- Platform joining everything on a 15 kg unmanned catamaran, carried by hand. Salt water. 100 a year.
- Positions in mm from its centre, x forward, y to port.
- M5: hulls (4, ±188/±322); thruster struts (43/87, ±68/±104), nutted from below, partly hidden by the case; mast block (±32, ±12); battery case (65, ±36), (212, ±95); stiffener (212, ±146/±169); tie-downs (-238, ±88/±204).
- M4: control box (-152.5/-47.5, ±92.5); clip (-104, -167).
- M3, from above: corner eyes (±216/±238, ±262).
- Passing through: M8 bolt (4, 0); 18 mm mast socket (-16, 0); 17 mm plug (24, -34); M16 socket (-36, -155); 22 mm sockets (-86/-58, -8); 7 mm lifting rope (165/235, ±165); push ties for 4.8 mm holes (-170, ±228).
- Equipment is also lashed on.
- Each strut brings 35 N of thrust, 292 mm below.

So many holes in one flat platform call for laser-cut sheet. I use 5052-H32, which stands salt water, 3.04 mm thick and powder coated. At 502 × 676 mm with 88 mm corners it weighs about 2.6 kg.

Each strut brings 35 × 0.292 = 10.2 N m. Over 44 mm between stud rows that is about 116 N a stud. The studs of struts and mast block are pressed flush into 5 mm holes, so a strut comes off from below with the case still on.

Two slots of 106 × 72 mm, turned 35°, are the hand holes. Six 5.2 mm holes take lashings, four near the sides and two aft. The outline, hand holes and the holes for lashings, rope, mast and the two 22 mm sockets have a 0.4 mm chamfer on both faces. Holes under heads and studs stay square. The corner eyes' M3 threads are cut in the sheet, which gives six turns.

The part in CadQuery (millimetres):

```python
"""Deck."""

import cadquery as cq

SIDES = (-1, 1)  # starboard, port
CLEAR = {3: 3.4, 4: 4.5, 5: 5.5, 6: 6.6, 8: 9}  # ISO 273 clearance holes
EDGE_BREAK = 0.4  # chamfer on cut edges that a hand, rope or lead meets
DECK_L, DECK_W, DECK_R, DECK_T = 502, 676, 88, 3.04
HAND_X, HAND_Y, HAND_L, HAND_W, HAND_ANGLE = -188, 146, 106, 72, 35
LASH_X, LASH_Y, LASH_D, AFT_LASH_X, AFT_LASH_Y = 181, 289, 5.2, -226, 75
EYE_X = 227
EYE_Y = 262
EYE_PITCH = 22
STUD_X, STUD_Y = -238, (88, 204)
BAR_X = 212
BAR_SCREWS_Y = (146, 169)
ROPE_X = 200
ROPE_Y = 165
ROPE_SPAN = 70
ROPE_HOLE = 6.6
TIE_X, TIE_Y, TIE_HOLE = -170, 228, 4.8
PLUG_X = -120
CLIP_REACH = 16
CLIP_Y = -167
DECK_SOCKET = (-36, -155)
BATTERY_GROMMET = (24, -34)
GROMMET_HOLE = 18
HULL_Y = 255
BEAM_X = 4
HULL_SCREW_Y = 67
STRUT_X = 65
STRUT_STUDS_Y, STRUT_STUD_PITCH = (68, 104), 44
DOUBLER_STUD_PITCH = (64, 24)
MAST_X = -16
SOCKET_D = 18
BOX_X = -100
BOX_L = 120
BOX_W = 200
POST_INSET = 7.5
FLOOR_SOCKETS, FLOOR_SOCKET_HOLE = [(-86, -8), (-58, -8)], 24  # battery, port motor
CASE_BOLT_Y, CASE_AFT_BOLT = 95, (65, 36)


def corners(x, y):
    return [(i * x, j * y) for i in SIDES for j in SIDES]


BOX_POSTS = corners(BOX_L / 2 - POST_INSET, BOX_W / 2 - POST_INSET)
STRUT_STUDS = [(STRUT_X + x, y) for row in STRUT_STUDS_Y for x, y in corners(STRUT_STUD_PITCH / 2, row)]
DOUBLER_STUDS = corners(DOUBLER_STUD_PITCH[0] / 2, DOUBLER_STUD_PITCH[1] / 2)
CASE_BOLTS = [(BAR_X, s * CASE_BOLT_Y) for s in SIDES]
AFT_CASE_BOLTS = [(CASE_AFT_BOLT[0], s * CASE_AFT_BOLT[1]) for s in SIDES]
BAR_SCREWS = [(BAR_X, s * y) for s in SIDES for y in BAR_SCREWS_Y]
HULL_SCREWS = [(BEAM_X, s * HULL_Y + k * HULL_SCREW_Y) for s in SIDES for k in SIDES]
STUDS = [(STUD_X, s * y) for s in SIDES for y in STUD_Y]
EYE_SCREWS = [(x + k * EYE_PITCH / 2, y) for x, y in corners(EYE_X, EYE_Y) for k in SIDES]
CLIP_SCREW = (PLUG_X + CLIP_REACH, CLIP_Y)
OPEN_HOLES = [  # no head or barb covers their edges
    (LASH_D, corners(LASH_X, LASH_Y) + [(AFT_LASH_X, s * AFT_LASH_Y) for s in SIDES]),
    (ROPE_HOLE, [(ROPE_X + x, y) for x, y in corners(ROPE_SPAN / 2, ROPE_Y)]),
    (SOCKET_D + 0.6, [(MAST_X, 0)]),
    (FLOOR_SOCKET_HOLE, FLOOR_SOCKETS),
]
DECK_HOLES = [
    (5, STRUT_STUDS + DOUBLER_STUDS),  # flush studs
    (CLEAR[5], AFT_CASE_BOLTS + CASE_BOLTS + BAR_SCREWS + HULL_SCREWS + STUDS),
    (CLEAR[4], [(BOX_X + x, y) for x, y in BOX_POSTS] + [CLIP_SCREW]),
    (CLEAR[8], [(BEAM_X, 0)]),
    (TIE_HOLE, [(TIE_X, s * TIE_Y) for s in SIDES]),
    (GROMMET_HOLE, [BATTERY_GROMMET]),
    (16.2, [DECK_SOCKET]),
    (3, EYE_SCREWS),  # tapped M3
]


def drill(body, holes):
    for d, places in holes:
        body = body.faces(">Z").workplane(origin=(0, 0, 0)).pushPoints(places).hole(d)
    return body


deck = cq.Workplane("XY").box(DECK_L, DECK_W, DECK_T, centered=(True, True, False)).edges("|Z").fillet(DECK_R)
for side in SIDES:
    deck = (
        deck.faces(">Z")
        .workplane(origin=(0, 0, 0))
        .pushPoints([(HAND_X, side * HAND_Y)])
        .slot2D(HAND_L, HAND_W, side * HAND_ANGLE)
        .cutThruAll()
    )
deck = drill(deck, OPEN_HOLES)
deck = deck.faces("|Z").edges().chamfer(EDGE_BREAK)
deck = drill(deck, DECK_HOLES)

result = deck
```
